- The idle pivot of a robot's knee, in line with the servo shaft on the other side.
- It is fixed in a thigh plate whose floor is 2 mm thick there, with a 9 mm hole. A servo case lies flat on the floor's inner face, so nothing may stand above that face.
- Outside, a 3 mm fibreboard shin arm with a 5 mm hole swings through 160°, its inner face 0.5 mm from the plate.
- An M3 countersunk screw, head 5.6 mm across, comes from the servo's side and takes a nut outside the arm. The nut must be tightened from outside with the servo in place, without squeezing either board or locking the arm.
- Radial load up to 3.7 N, slow and dry.
- Six a year.

To keep the boards out of the clamp, one metal piece has to reach from screw head to nut. It is turned from C360 brass, which cuts and taps cleanly and runs dry against fibreboard.

Inside is a spigot 8.9 mm across and 1.8 mm long. It is set in the 9 mm hole with epoxy and ends 0.2 mm below the servo's face. A 90° countersink 6.9 mm across lets the screw's head sink 0.5 mm below that face. The bore is tapped M3, so the screw can be locked in as a stud and the nut turned from outside.

A flange 11.5 mm across bears on the plate. It is 0.5 mm thick and sets the arm's distance.

The journal is 4.9 mm across for 0.1 mm of running play, and 3.2 mm long. The nut stops on its end and leaves the 3 mm arm 0.2 mm of end play. Pressure is only 3.7 / (4.9 x 3) = 0.25 MPa.

CAD program (CadQuery, mm):

```python
"""Knee bush. Its flange lies on the plate's outer face at z = 0; the spigot points down, toward the servo."""

import cadquery as cq

SHEET = 3
M3 = 3
HEAD_D, HEAD_RIM = 5.6, 0.35  # DIN 965 M3
SEAT = 1  # the case's bottom is let into its plate, whose walls take the reaction torque
KNEE_FLANGE_T = 0.5
FLANGE_D = 11.5
SPIGOT_HOLE, SPIGOT_SHORT = 9, 0.2  # the bush's spigot goes through the seat's floor, and is set in epoxy; its knurl is not drawn
BUSH_HOLE, BUSH_PLAY, BUSH_END_PLAY, BUSH_EDGE = 5, 0.1, 0.2, 0.3
BUSH_D, BUSH_L = BUSH_HOLE - BUSH_PLAY, SHEET + BUSH_END_PLAY
SPIGOT_D, SPIGOT_L = SPIGOT_HOLE - BUSH_PLAY, SHEET - SEAT - SPIGOT_SHORT
HEAD_SUNK = 0.5  # under the servo, the pivot's head is seated in the bush, which is tapped M3
BUSH_SINK_D = HEAD_D + 2 * (HEAD_RIM + HEAD_SUNK - SPIGOT_SHORT)

result = (
    cq.Workplane("XY")
    .circle(SPIGOT_D / 2)
    .extrude(-SPIGOT_L)
    .faces(">Z")
    .workplane()
    .circle(FLANGE_D / 2)
    .extrude(KNEE_FLANGE_T)
    .faces(">Z")
    .workplane()
    .circle(BUSH_D / 2)
    .extrude(BUSH_L)
    .faces("<Z or >Z")
    .edges()
    .chamfer(BUSH_EDGE)
    .faces("<Z")
    .workplane()
    .cskHole(M3, BUSH_SINK_D, 90)
)
```
